Flat workpieces up to 0.8 kg are held between two pads on an air gripper, and must not be scratched.
- Each pad is screwed to the end of an aluminium finger, 54 × 10 mm, with two M5 threads 36 apart on its middle line. They are 11 deep.
- When the gripper is shut, that line lies 14 mm from the plane where the pads would meet. Each jaw opens by 6 mm. Pieces are 3 to 12 mm thick.
- Contact face at least 80 mm long and 50 mm out from the finger, its middle 14 mm to one side of the screws' midpoint.
- 70 N on each pad. Screw heads must not touch the work.
- A wearing part that users change and may recut to suit their pieces; 3,000 a year.

Users will recut these pads, so a solid block is the best start. I choose acetal: it is softer than any metal workpiece, cuts cleanly and keeps its size when damp. It is milled from a sawn block, and needs no mould that would fix the shape.

The block is 92 × 56 and 26 thick. Half of 26 reaches 13 mm from the screw line, which leaves 1 mm to the middle plane. Two pads therefore shut to a 2 mm gap and open to 14, a little past what is asked at both ends.

The screws go in from the front, in counterbores 40 deep. About 8 mm of plastic lies between these holes and the contact face, and most of that a user can cut away. Under the screw heads 16 mm of plastic are clamped, and an M5 × 25 screw then reaches 9 mm into the finger.

At 70 N on 92 × 56 mm the pressure is slight, so the contact face won't mark the work or creep.

Under the screw heads it is another matter. Each head bears on only 33 mm² of acetal. At an M5 screw's usual 6 N m it would pull about 6 kN and press with 180 MPa, where acetal yields at about 65. So the screws are tightened to 1 N m only, which gives about 1 kN and 30 MPa, and users must be told this too. The plastic still creeps there and the screws lose part of their pull, so they need thread locker. A grip at the pad's front edge, 56 mm out, levers over the finger's edge, 5 mm from the screw line, and asks 70 × 56 / 5 / 2 = 392 N of each screw. Half of the first pull still holds that.

The model, in OpenSCAD:

```openscad
// Jaw pad. The origin is the middle of the face that meets the finger; z runs out from the finger, x along the pad, and the screws' midpoint lies at x = 14.

$fn = 96;

CLEAR = 5.5;  // M5
HEAD = 8.5;
JAW_PAD = [56, 26, 92];
PAD_DROP = 14;
PITCH = 36;
SEAT = 16;  // height of the screw heads' seats
eps = 0.01;

module pair(pitch) {
    for (i = [-1, 1])
        translate([i * pitch / 2, 0, 0])
            children();
}

// Counterbored hole for a cap screw, from its mouth down.
module sunk(depth, head) {
    translate([0, 0, -head])
        cylinder(d = HEAD + 1, h = head + 1);
    translate([0, 0, -depth - 1])
        cylinder(d = CLEAR, h = depth - head + 1 + eps);
}

difference() {
    translate([-JAW_PAD[2] / 2, -JAW_PAD[1] / 2, 0])
        cube([JAW_PAD[2], JAW_PAD[1], JAW_PAD[0]]);
    translate([PAD_DROP, 0, JAW_PAD[0]])
        pair(PITCH)
            sunk(JAW_PAD[0], JAW_PAD[0] - SEAT);
}
```
